We need the tyre for the free rollers of a mecanum wheel, the kind that lets a robot move sideways. Fifteen rollers stand 24° apart round the wheel. Each roller's axis lies 66.7 mm from the wheel's axis at its nearest point, and 45° to it.

Together they must roll like one round wheel of 152.4 mm, with no gap as the floor passes from one roller to the next.

The tyre goes on a nylon tube, 9.5 mm outside and 47 mm long, which turns between two steel tabs 49 mm apart. The tyre must stay clear of the tabs and must never creep on the tube.

One roller can carry 180 N on wet, rough concrete, in hot water. Grip matters, and so does wear: these go to hire customers. The yearly need is 12,000.

The wheel's roundness fixes the profile. At the middle the radius is 76.2 - 66.7 = 9.5 mm. At the end, 23 mm along the axis, the axis is √(66.7² + 16.3²) = 68.7 mm from the wheel's centre, which leaves 7.5 mm. So the barrel is 19 mm at the crown and 15 mm at the ends, joined by an arc. This sum measures along the wheel's radius; square to the roller's own axis, an exactly round wheel would take 7.65 mm at the end. The wheel therefore dips by about 0.1 mm where one roller hands over to the next, which is lost on rough concrete.

A length of 46 mm makes each roller span about 27° of the wheel. At 24° spacing, neighbours overlap and there is no gap. It also leaves 0.5 mm of nylon bare at each end, which keeps the tyre off the tabs.

TPU grips wet concrete and resists abrasion. It must be a polyether grade, because hot water breaks down the polyester ones. It is moulded straight over the nylon tube and grips it along the full 46 mm; that hold is to be tested. 12,000 a year pays for the mould. The mould parts at the crown and opens along the axis, so both halves draw freely. The wall runs from 4.75 mm at the crown to 2.75 mm at the ends.

The model, in build123d:

```python
"""Roller. The barrel's arc keeps the wheel round."""

from build123d import *

ROLLER_D = 19
ROLLER_END_D = 15
ROLLER_L = 46
CORE_D = 9.5

with BuildPart() as roller:
    with BuildSketch(Plane.XZ):
        with BuildLine():
            ThreePointArc((ROLLER_END_D / 2, -ROLLER_L / 2), (ROLLER_D / 2, 0), (ROLLER_END_D / 2, ROLLER_L / 2))
            Polyline((ROLLER_END_D / 2, ROLLER_L / 2), (CORE_D / 2, ROLLER_L / 2), (CORE_D / 2, -ROLLER_L / 2), (ROLLER_END_D / 2, -ROLLER_L / 2))
        make_face()
    revolve(axis=Axis.Z)

result = roller.part
```
